- The soft face, scalp and neck of an adult patient simulator.
- Datum: the neck's axis at its lower end; x to the crown, z to the front.
- Underneath: a rigid skull, about 151 mm at its widest, ending near x = 293. The neck under the skin is 110 mm across at its lower end and 106 mm at its narrowest.
- Eyelids: spheres of 14.3 mm radius at x = 200, y = ±31, z = 44. They must move freely and be seen.
- Mouth: a passage 20 x 60 mm at x = 144, whose 6 mm wide silicone flange is bonded behind the lips.
- Pulse tubes lie against the neck's inside from x = 46 to 76, 42 degrees to each side of the front. Fingers must feel them swell by 0.3 mm.
- A 4 mm air tube enters behind the left ear, at x = 168, z = -63.
- The jaw opens 20 degrees and thrusts 10 mm. It must come off for service.
- 100 a year.

The skin has to stretch with the jaw, pass on a faint pulse and bond to a silicone flange, so it is silicone. The wall is 2 mm in general, which should let 0.3 mm of swelling be felt.

It is pressed in a split mould round a core, and peeled off through the neck. The neck's inside measures about 335 mm round at its narrowest and the head about 570, so the silicone stretches by some 70 %, as it does again when it is pulled over the skull.

The core follows a plain face without nose and ears. Both are therefore solid silicone, and the core stays easy to strip. Round each eye a spherical socket of 14.8 mm radius clears the lid by 0.5 mm.

Mouth (12 x 52 mm), eyes and the tube's 6.5 mm hole go through. The nostrils are blind.

The part in CadQuery (millimetres):

```python
"""Head skin. The brief's datum lies at x = 187, y = 0, z = 125 here; the axes point the same way."""

import math
import cadquery as cq

SKIN_WALL = 2
NECK_Z = 125
HEAD_ROWS = [(187, 57, 68, 182, 125, 2, 2), (222, 57, 68, 183, 125, 2, 2), (252, 55, 66, 176, 122, 2, 2), (268, 55, 65, 177, 122, 2, 2), (277, 56, 68, 192, 122, 1.95, 2),
             (284, 59, 70, 210, 124, 1.85, 2), (291, 62, 71, 221, 126, 1.8, 2), (300, 66, 68, 225, 126, 1.8, 2), (310, 68, 58, 221, 122, 1.9, 2), (320, 70, 36, 217, 116, 2, 2.1),
             (334, 72, 19, 214, 110, 2.1, 2.2), (355, 75, 5, 210, 104, 2.2, 2.4), (380, 77, 0, 200, 98, 2.4, 2.4), (400, 78, 0, 193, 95, 2.5, 2.4), (420, 77, 2, 187, 93, 2.4, 2.4),
             (438, 72, 10, 175, 93, 2.3, 2.2), (456, 61, 25, 158, 94, 2.2, 2.1), (470, 46, 45, 140, 95, 2.1, 2), (479, 27, 67, 121, 95, 2, 2), (483, 7, 88, 102, 95, 2, 2)]
HEAD_STEPS = [(0, 0), (5, 55), (12, 100), (24, 165), (48, 250), (56, 320), (64, 425)]  # section number, run along the outline: close together over the face
FACE_FORMS = [(386, 33, 190, 14, 20, 30, -11), (408, 32, 184, 11, 26, 25, 2.5), (366, 52, 170, 16, 16, 22, 4), (336, 56, 165, 18, 20, 22, -2), (296, 12, 218, 11, 14, 16, 2),
              (285, 42, 166, 11, 22, 24, 6), (298, 60, 128, 11, 20, 24, 5), (408, 72, 140, 18, 20, 20, -2.5)]
FACE_DETAILS = [(321, 7, 214, 5, 15, 20, 2.2), (342, 7, 212, 5.5, 15, 20, 3), (311, 5, 220, 4, 16, 20, -0.5), (367, 15, 205, 6.5, 5.5, 20, 6.5), (388, 33, 180, 8, 13, 25, 2)]
NOSE_ROWS = [(354, 0, 12), (361, 3, 12), (369, 16, 12), (377, 22, 11), (386, 16, 9.5), (397, 4, 9), (408, 0, 9)]  # x, height, half width
MOUTH_X, MOUTH_SIZE = 331, (12, 52)
NOSTRIL = (364, 8, 215)
EYE_OPENING, EYE_OPENING_Y = (11, 23), 34.5  # the shut lid fills it
FACE_PORES = [(378.5, 17.3, 195.2), (350, 11.4, 210.4)]  # beside the nose, over the lip
EAR_HOLE = (355, 62)  # x, z of the tube behind the left ear
EAR_AT, EAR_LEAN, EAR_FLARE, EAR_RIDGE = (336, 74, 97), 30, 17, 2.5
EAR_OUTLINE = [(32, 3), (27, 14), (14, 17), (0, 13), (-14, 11), (-28, 9), (-33, 2), (-27, -6), (-14, -14), (2, -19), (18, -18), (29, -9)]
EAR_RINGS = [(0.72, -9), (0.8, -2), (0.95, 3), (1, 6.5), (0.93, 9), (0.8, 8), (0.72, 5), (0.58, 5.5), (0.45, 6), (0.32, 3.5), (0.15, 2)]  # share of the outline, height
EYE_AT = (387, 31, 169)
LID_R = 14.3
SIDES = (-1, 1)


def through(rows, at):
    """The row whose first value is at, on curves that pass through the rows and never overshoot them."""
    def rate(i, c):
        return (rows[i + 1][c] - rows[i][c]) / (rows[i + 1][0] - rows[i][0])

    def slope(i, c):
        p, q = rate(max(i - 1, 0), c), rate(min(i, len(rows) - 2), c)
        return 2 * p * q / (p + q) if p * q > 0 else 0

    k = min(max(sum(r[0] <= at for r in rows) - 1, 0), len(rows) - 2)
    h = rows[k + 1][0] - rows[k][0]
    t = min(max((at - rows[k][0]) / h, 0), 1)
    return [(1 + 2 * t) * (1 - t) ** 2 * rows[k][c] + t * (1 - t) ** 2 * h * slope(k, c) + t * t * (3 - 2 * t) * rows[k + 1][c] + t * t * (t - 1) * h * slope(k + 1, c) for c in range(1, len(rows[0]))]


def stations(rows, count, steps):
    """Rows for count sections, at the steps given along the outline."""
    run = [0]
    for a, b in zip(rows, rows[1:]):
        run.append(run[-1] + math.hypot(b[0] - a[0], max(abs(v - u) for u, v in zip(a[1:4], b[1:4]))))
    table = [(s, *r) for s, r in zip(run, rows)]
    return [through(table, through(steps, i)[0] * run[-1] / steps[-1][1]) for i in range(count)]


def oval(row, count, crowd=0.0):
    """Points round a section, from its back; crowd draws them together in front."""
    x, half, back, front, mid, *full = row
    points = []
    for j in range(count):
        turn = 2 * math.pi * j / count
        turn += crowd * math.sin(turn)
        across, up = math.sin(turn), -math.cos(turn)
        n = full[up < 0]
        reach = (abs(across) ** n + abs(up) ** n) ** (-1 / n)
        points.append(cq.Vector(x, half * across * reach, mid + (front - mid if up > 0 else mid - back) * up * reach))
    return points


def swollen(grid, height):
    """A grid of sections moved outward by height (a size, or a function of the point); its two end sections stay flat."""
    out = []
    for i, ring in enumerate(grid):
        before, after, n, moved = grid[max(i - 1, 0)], grid[min(i + 1, len(grid) - 1)], len(ring), []
        for j, p in enumerate(ring):
            round_it = ring[(j + 1) % n] - ring[j - 1]
            moved.append(p + round_it.normalized().cross((after[j] - before[j]).normalized()).normalized() * (height(p) if callable(height) else height))
        out.append(moved)
    for i in (0, -1):
        x = sum(p.x for p in out[i]) / len(out[i])
        out[i] = [cq.Vector(x, p.y, p.z) for p in out[i]]
    return out


def curve(points):
    return cq.Edge.makeSpline(points, periodic=True, parameters=list(range(len(points) + 1)))


def lofted(grid):
    """The solid through closed sections."""
    return cq.Solid.makeLoft([cq.Wire.assembleEdges([curve(ring)]) for ring in grid])


def bumps(table):
    return lambda p: sum(h * math.exp(-((p.x - x) / a) ** 2 - ((p.y - side * y) / b) ** 2 - ((p.z - z) / c) ** 2) for x, y, z, a, b, c, h in table for side in SIDES)


def head_grid():
    return swollen([oval(row, 56, 0.62) for row in stations(HEAD_ROWS, HEAD_STEPS[-1][0] + 1, HEAD_STEPS)], bumps(FACE_FORMS))


def nose(p):
    height, half = through(NOSE_ROWS, p.x)
    return cq.Vector(0, 0, height * math.exp(-abs(p.y / half) ** 2.4) * (p.z > NECK_Z))


def head_body(depth=0.0):
    """Head and neck with nose and lips, or what lies depth under the plain face."""
    if depth:
        grid = swollen(head_grid(), -depth)
        return lofted([[p - cq.Vector(depth, 0, 0) for p in grid[0]], *grid[1:]])
    return lofted([[p + nose(p) for p in ring] for ring in swollen(head_grid(), bumps(FACE_DETAILS))])


def ear_body():
    """The right ear, from its root over the rim into the bowl."""
    ear = lofted([[cq.Vector(u * share, height + EAR_RIDGE * (0.2 < share < 0.7 and abs(u) < 5), v * share) for u, v in EAR_OUTLINE] for share, height in EAR_RINGS])
    lean = cq.Location((0, 0, 0), (0, 1, 0), EAR_LEAN)
    flare = cq.Location((0, 0, 0), (1, 0, 0), EAR_FLARE) * cq.Location((0, 0, 0), (0, 0, 1), 4)
    return ear.moved(cq.Location(EAR_AT) * lean * flare)


def skin_openings():
    """Mouth, eye openings, nostrils and pores, which the face's part of the mould forms, and the air tube's hole behind the left ear. Nostrils and pores are blind"""
    mouth = cq.Workplane("XY", origin=(MOUTH_X, 0, 196)).ellipse(MOUTH_SIZE[0] / 2, MOUTH_SIZE[1] / 2).extrude(40)
    eyes = (
        cq.Workplane("XY", origin=(0, 0, 168))
        .pushPoints([(EYE_AT[0], side * EYE_OPENING_Y) for side in SIDES])
        .ellipse(EYE_OPENING[0] / 2, EYE_OPENING[1] / 2)
        .extrude(40)
    )
    openings = mouth.union(eyes)
    nostril = cq.Workplane("XY").sphere(1).val().transformGeometry(cq.Matrix([[6, 0, 0, 0], [0, 3.2, 0, 0], [0, 0, 5, 0]]))
    for side in SIDES:
        openings = openings.union(cq.Workplane(obj=nostril.moved(cq.Location((NOSTRIL[0], side * NOSTRIL[1], NOSTRIL[2]), (1, 0, 0), side * 25))))
    pores = cq.Workplane("XY").pushPoints([(x, side * y, z) for x, y, z in FACE_PORES for side in SIDES]).sphere(1)
    ear_hole = cq.Workplane("XZ", origin=(EAR_HOLE[0], -60, EAR_HOLE[1])).circle(6.5 / 2).extrude(30)
    return openings.union(pores).union(ear_hole)


def head_with_ears():
    ear = ear_body()
    return cq.Workplane(obj=head_body().fuse(ear, ear.mirror("XZ")))


def skin_core():
    """The room in the skin, with a socket round each eyelid."""
    sockets = (
        cq.Workplane(cq.Plane(origin=(EYE_AT[0], 0, EYE_AT[2]), xDir=(0, 0, -1), normal=(1, 0, 0)))
        .pushPoints([(0, side * EYE_AT[1]) for side in SIDES])
        .sphere(LID_R + 0.5)
    )
    return cq.Workplane(obj=head_body(SKIN_WALL)).union(sockets)


skin = head_with_ears().cut(skin_core()).cut(skin_openings())

result = skin
```
